Closes a servo motor's stator at the rear and carries the floating bearing, the brake and the housings behind. Datum: joint with the stator, and the axis; stations run rearward, angles start at the connector side and run anticlockwise seen from the rear.

- Stator: 52 bore, 2 deep; four M2.5 screws at radius 29, from 31.6 degrees every 90, ending at 3.9.
- Insulating cap: 49.5 across, up to station 8, with a 33.8 well from 4.05.
- Bearing 12 x 28 x 8, from 4.5 to 12.5, free to slide; a spring behind it.
- Flat plate at 14.5, 57.2 square: two 2.5 dowels at radius 29, 58.4 and 238.4 degrees; four M3 at radius 29.5 on the diagonals, 1.8 kN each; M3 at radius 22 and 60, 180, 300 (brake) and 270 degrees (earth).
- Leads at radius 22.3, within 40 degrees either side of 0.
- Bearing load 63 N. 5,000 a year.

Fourteen screw and dowel holes, a hub and a hollow for the winding's cap make this a die casting in A380. Spigot and bearing bore are turned in one chucking, so they share an axis.

The bore is 28.01 and runs straight through from station 4.3, without a lip: the bearing must slide under its spring. The hub round it is 33 across at its front, which leaves a 2.5 wall and fits the cap's well. The 51.94 spigot is 1.8 high, so the joint closes on its face.

The back wall is 2.5 thick. Ribs under the brake and earth screws reach forward to station 8.5, just clear of the cap, and give 6 mm of thread. The M3 corner threads are 7 deep. Pockets beside them keep the corners from being solid lumps.

An arc-shaped window, 4 wide, lets the leads out. The rear face is skimmed after painting, so that the earth lug meets bare metal.

CAD program (CadQuery, mm):

```python
"""Rear shield."""

from math import cos, radians, sin, tan
import cadquery as cq

FRAME = 57.2
CORNER = 3
BEVEL_AT, BEVEL_ANGLE = 33.7, 48  # on the diagonal of the rear shield
LEAD_IN, EDGE = 0.3, 0.2
REAR_SHIELD_L = 14.5
STOCK, DRAFT, CORE_DRAFT, CAST_R = 0.5, 1, 2, 0.5
PITCH = {2.5: 0.45, 3: 0.5, 8: 1.25}  # ISO metric coarse
TIE_R, TIE_ANGLES = 29, (31.6, 121.6, 211.6, 301.6)
TIE_THREAD = 5.5
HOUSING_SCREW_R, DIAGONALS, HOUSING_THREAD = 29.5, (45, 135, 225, 315), 7
DOWEL_D = 2.5
DOWEL_ANGLES = (58.4, 238.4)
DOWEL_PRESS = 2.48
DOWEL_HOLE = 6
SPIGOT_D, SPIGOT_L, SPIGOT_PLAY, CAVITY_D = 52, 1.8, 0.06, 50
REAR_BEARING = (12, 28, 8)
SEAT_PLAY = 0.01
RIB_AT = 20
RIB_L = 11
BOSS_D = 6.4
REAR_BLEND = 0.8
REAR_HUB_D, REAR_HUB_Z, REAR_WALL, REAR_BOSS_Z = 33, 4.3, 2.5, 8.5
POCKET_FROM, POCKET_TO, POCKET_END, POCKET_DEPTH, POCKET_R = 23.4, 26.3, 17.6, 10.5, 1  # across the flats
WINDOW_W, WINDOW_SPAN = 4, 80  # for the stator's leads
LEAD_R = 22.3
BRAKE_SCREW_R, BRAKE_SCREW_ANGLES, EARTH_ANGLE = 22, (60, 180, 300), 270


def polar(radius, angle):
    return radius * cos(radians(angle)), radius * sin(radians(angle))


def ring(radius, angles):
    return [polar(radius, angle) for angle in angles]


def slope(length, angle):
    return length * tan(radians(angle))


def drilled_depth(size, thread):
    """A blind tapped hole is drilled three pitches deeper than its thread."""
    return thread + 3 * PITCH[size]


def turned(points):
    """A round feature, from the (radius, z) points of its half section."""
    return cq.Workplane("XZ").polyline(points).close().revolve(360, (0, 0, 0), (0, 1, 0))


def drafted(outline, depth, angle):
    """A solid that narrows downward from its outline."""
    tip = outline.offset2D(-slope(depth, angle), "intersection")[0].translate(cq.Vector(0, 0, -depth))
    return cq.Workplane(obj=cq.Solid.makeLoft([outline, tip]))


def hole_tool(diameter, depth, mouth=None, core=None):
    """A blind hole from z = 0 downward, with its drill point, a 90 degree mouth, and the (diameter, depth) of a core below."""
    r, lead = diameter / 2, ((mouth or diameter) - diameter) / 2
    points = [(0, 0), (r + lead, 0), *([(r, -lead)] if lead else []), (r, -depth)]
    if core:
        r, points, depth = core[0] / 2, [*points, (core[0] / 2, -depth)], core[1]
        points.append((r, -depth))
    return turned([*points, (0, -depth - slope(r, 20))])


def tapped_tool(size, thread):
    return hole_tool(size, thread, size + 2 * EDGE, (size - PITCH[size], drilled_depth(size, thread)))


def housing_outline(z, width=FRAME, corner=CORNER):
    h, c = width / 2, width / 2 - corner
    points = [(h, -c), (h, c), (c, h), (-c, h), (-h, c), (-h, -c), (-c, -h), (c, -h)]
    return cq.Workplane("XY", origin=(0, 0, z)).polyline(points).close().val()


def lead_window(z, width):
    inner, outer, end = LEAD_R - width / 2, LEAD_R + width / 2, WINDOW_SPAN / 2
    x, y = polar(LEAD_R, end)
    dx, dy = polar(width / 2, end + 90)
    return (
        cq.Workplane("XY", origin=(0, 0, z))
        .moveTo(*polar(outer, -end))
        .threePointArc((outer, 0), polar(outer, end))
        .threePointArc((x + dx, y + dy), polar(inner, end))
        .threePointArc((inner, 0), polar(inner, -end))
        .threePointArc((x + dx, -y - dy), polar(outer, -end))
        .close()
        .val()
    )


def spigot_cut(face, way):
    """What the lathe takes off round a spigot that stands on a face; way is +1 toward the rear."""
    r, tip = (SPIGOT_D - SPIGOT_PLAY) / 2, face + way * SPIGOT_L
    return turned([(FRAME, face), (r, face), (r, tip - way * LEAD_IN), (r - LEAD_IN, tip), (FRAME, tip)])


def window_core():
    """Forms the window for the stator's leads in the rear shield's back wall."""
    outline = lead_window(REAR_SHIELD_L + STOCK, WINDOW_W)
    return drafted(outline, STOCK + REAR_WALL + REAR_BLEND, 2 * CORE_DRAFT)


def rear_shield_core():
    """The room for the insulating cap, in front of ribs that take the brake screws and the earth screw."""
    floor = REAR_SHIELD_L - REAR_WALL
    core = turned([
        (0, -SPIGOT_L), (CAVITY_D / 2, -SPIGOT_L), (CAVITY_D / 2 - slope(floor + SPIGOT_L, CORE_DRAFT), floor),
        (REAR_HUB_D / 2 + slope(floor - REAR_HUB_Z, CORE_DRAFT), floor), (REAR_HUB_D / 2, REAR_HUB_Z), (0, REAR_HUB_Z),
    ])
    outline = cq.Workplane("XY", origin=(0, 0, floor + 1)).center(RIB_AT + STOCK, 0).rect(RIB_L, BOSS_D).val()
    rib = drafted(outline, floor + 1 - REAR_BOSS_Z, CORE_DRAFT)
    for angle in (*BRAKE_SCREW_ANGLES, EARTH_ANGLE):
        core = core.cut(rib.rotate((0, 0, 0), (0, 0, 1), angle))
    return core.edges().filter(lambda edge: edge.Center().z > REAR_BOSS_Z - EDGE).fillet(REAR_BLEND)


def corner_pocket():
    """Cores out a corner of the rear shield round the housing screw's boss."""
    near, far, end, cut = POCKET_FROM, POCKET_TO, POCKET_END, CORNER - 1
    outline = (
        cq.Workplane("XY", origin=(0, 0, REAR_SHIELD_L + STOCK))
        .polyline([(near, near), (near, end), (far, end), (far, far - cut), (far - cut, far), (end, far), (end, near)])
        .close()
        .val()
    )
    outline = outline.fillet2D(POCKET_R, outline.Vertices())
    return drafted(outline, POCKET_DEPTH, CORE_DRAFT).faces("<Z").edges().fillet(CAST_R)


def rear_shield_casting():
    """As it leaves the die, with stock on both faces, the spigot and the bore; z = 0 meets the stack."""
    back, seat_r = REAR_SHIELD_L + STOCK, REAR_BEARING[1] / 2 - STOCK
    casting = drafted(housing_outline(back), back + STOCK, DRAFT)
    for angle in DIAGONALS:
        normal = (*polar(sin(radians(BEVEL_ANGLE)), angle), -cos(radians(BEVEL_ANGLE)))
        bevel = cq.Plane(origin=(*polar(BEVEL_AT, angle), 0), normal=normal)
        casting = casting.cut(cq.Workplane(bevel).rect(2 * FRAME, 2 * FRAME).extrude(FRAME))
    spigot_r = SPIGOT_D / 2 + STOCK
    casting = casting.union(turned([
        (0, -SPIGOT_L), (spigot_r, -SPIGOT_L), (spigot_r + slope(SPIGOT_L, CORE_DRAFT), 0), (0, 0),
    ]))
    casting = casting.cut(turned([
        (0, REAR_HUB_Z), (seat_r - slope(back - REAR_HUB_Z, CORE_DRAFT), REAR_HUB_Z), (seat_r, back), (0, back),
    ]))
    pocket = corner_pocket()
    for angle in (0, 90, 180, 270):
        casting = casting.cut(pocket.rotate((0, 0, 0), (0, 0, 1), angle))
    return casting.cut(rear_shield_core()).cut(window_core())


seat_r, back = (REAR_BEARING[1] + SEAT_PLAY) / 2, REAR_SHIELD_L
shield = rear_shield_casting().cut(spigot_cut(0, -1))
shield = shield.cut(cq.Workplane("XY", origin=(0, 0, back)).rect(2 * FRAME, 2 * FRAME).extrude(FRAME))
shield = shield.cut(turned([
    (0, REAR_HUB_Z), (seat_r + LEAD_IN, REAR_HUB_Z), (seat_r, REAR_HUB_Z + LEAD_IN), (seat_r, back), (0, back),
]))

tie_hole = tapped_tool(2.5, TIE_THREAD).rotate((0, 0, 0), (1, 0, 0), 180)
for x, y in ring(TIE_R, TIE_ANGLES):
    shield = shield.cut(tie_hole.translate((x, y, 0)))

housing_hole = tapped_tool(3, HOUSING_THREAD)
for x, y in ring(HOUSING_SCREW_R, DIAGONALS):
    shield = shield.cut(housing_hole.translate((x, y, back)))

shield = (
    shield.copyWorkplane(cq.Workplane("XY", origin=(0, 0, back)))
    .pushPoints(ring(BRAKE_SCREW_R, (*BRAKE_SCREW_ANGLES, EARTH_ANGLE)))
    .cskHole(3, 3 + 2 * EDGE, 90)
)

dowel_hole = hole_tool(DOWEL_PRESS, DOWEL_HOLE, DOWEL_D + 2 * LEAD_IN)
for x, y in ring(TIE_R, DOWEL_ANGLES):
    shield = shield.cut(dowel_hole.translate((x, y, back)))

result = shield
```
